Two inductive switches tell a tilting cradle to slow down and then to stop. They need a target on the cradle's arm. Angles are from straight down, about the tilt axis, with the table upright (90° of tilt); more tilt swings the target rearward.

- The stop switch sits 39.6° rearward at 1,025 mm radius. It must be covered from 135° of tilt to beyond 140°.
- The slow switch sits 19.3° rearward at about 1,014 mm radius. It must be covered from about 115° for at least 8°.
- Both sensing faces are 27 mm from the arm's face, with a range of 15 mm.
- The arm offers two M10 threads, at 114 mm forward and 900 mm down, and 104 mm forward and 957 mm down.
- A pin head of 57.5 mm radius is centred 30 mm forward and 915 mm down.
- Six a year.

Both switches lie near the same radius, so one target can pass them in turn. Its leading edge stands 5.4° forward of straight down: 39.6 + 5.4 = 45°, which is 135° of tilt. The same edge reaches the slow switch at 90 + 19.3 + 5.4 = 115°.

The target extends to 14.5° forward. That covers the slow switch until 124° and would hold the stop switch covered to 144°. Its outer edge runs at 1,050 mm radius.

I laser-cut it from 20 mm S355, which an inductive switch senses well. The thickness leaves 27 − 20 = 7 mm, half the switches' range, with room for arm float. The two M10 screws are countersunk so that no head stands into that gap.

From the target the plate narrows to a round-ended stem over the two threads. The stem's edge is 17 mm from the screw centres and clears the pin's head by more than 5 mm.

The model, in CadQuery:

```python
"""Crank cam. The origin lies on the tilt axis: x runs rearward, y up, and z from the switches' side (z = 0) to the arm's face."""

import math
import cadquery as cq


def sin(degrees):
    return math.sin(math.radians(degrees))


def cos(degrees):
    return math.cos(math.radians(degrees))


def polar(radius, angle, centre=(0, 0)):
    return centre[0] + radius * cos(angle), centre[1] + radius * sin(angle)


CLEAR = {4: 4.5, 5: 5.5, 6: 6.6, 8: 9, 10: 11, 12: 13.5, 16: 17.5, 20: 22, 24: 26, 30: 33}
CRANK = (-30, -915)
CRANK_SCREWS = [polar(85, a) for a in (170, 210)]  # about the crank pin
CAM_T, CAM_RS, CAM_SWEEP, CAM_STEM = 20, (1000, 1050), (5.4, 14.5), 17  # the sweep is in degrees ahead of straight down
CAM_R, CAM_SINK = sum(CAM_RS) / 2, 23


def shifted(points, by):
    return [(x + by[0], y + by[1]) for x, y in points]


lead, trail = (270 - a for a in CAM_SWEEP)
upper, lower = shifted(CRANK_SCREWS, CRANK)
cam = (
    cq.Workplane("XY")
    .moveTo(*polar(CAM_RS[1], lead))
    .threePointArc(polar(CAM_RS[1], (lead + trail) / 2), polar(CAM_RS[1], trail))
    .lineTo(*polar(CAM_RS[0] + CAM_STEM, trail))
    .radiusArc((upper[0] - CAM_STEM, upper[1]), -CAM_R / 7)
    .threePointArc((upper[0], upper[1] + CAM_STEM), (upper[0] + CAM_STEM, upper[1]))
    .lineTo(lower[0] + CAM_STEM, lower[1])
    .close()
    .extrude(CAM_T)
)
# seen from below, y is reversed
cam = (
    cam.faces("<Z")
    .workplane(origin=(0, 0, 0))
    .pushPoints([(x, -y) for x, y in (upper, lower)])
    .cskHole(CLEAR[10], CAM_SINK, 90)
)

result = cam
```
